A robot's hollow arm has a round opening at each end, through which fitters reach the joint's bolts. The harness passes there too. Each opening needs a closure.

1. Opening Ø126 in a flat, machined rim that reaches out to Ø156.
2. Six M5 threads on Ø140, evenly spaced. A 1 mm rubber gasket lies between.
3. In the centre sits an M32 × 1.5 cable gland with 11 mm of thread, secured inside by a 6 mm lock nut. It holds a 19 mm harness.
4. The load is only the harness's own tug.
5. Spatter and dust stay out. The piece comes off for service, and hands touch its edge.
6. 800 a year, two on each robot.

Little force acts here, so the plate only has to press a gasket evenly between screws that are 70 mm apart. Aluminium sheet of 4 mm does that. Laser cutting gives the disc and its six 5.5 mm holes in one operation, and tumbling takes off the sharp edge.

The disc is Ø154, which covers the rim almost to its edge and leaves 4 mm of metal outside the screw holes.

The centre is tapped M32 × 1.5. Four millimetres hold fewer than three turns, enough to place the gland. The lock nut behind does the clamping, and 4 + 6 mm fit on the gland's 11 mm thread. The part is the same at both ends of the arm.

The part in FreeCAD (millimetres):

```python
"""Arm cover."""

import math
import FreeCAD as App
import Part
from FreeCAD import Vector

CLEAR = {3: 3.4, 4: 4.5, 5: 5.5, 6: 6.6, 8: 9, 10: 11, 16: 18}  # clearance holes


def polar(r, degrees):
    return r * math.cos(math.radians(degrees)), r * math.sin(math.radians(degrees))


def bolt_circle(d, n):
    return [polar(d / 2, 180 / n + 360 * k / n) for k in range(n)]


GLAND_THREAD = 32
COVER_R = 77
COVER_T = 4
COVER_PCD = 140
COVER_SCREWS = bolt_circle(COVER_PCD, 6)


def disc(d, low, high, at=(0, 0)):
    return Part.makeCylinder(d / 2, high - low, Vector(at[0], at[1], low))


def through(sheet, points, d, t):
    """Plain holes in sheet that lies on z = 0."""
    return sheet.cut([disc(d, -1, t + 1, p) for p in points])


cover = disc(2 * COVER_R, 0, COVER_T)
cover = through(cover, COVER_SCREWS, CLEAR[5], COVER_T)
cover = through(cover, [(0, 0)], GLAND_THREAD, COVER_T)

result = cover
Part.show(result)
```
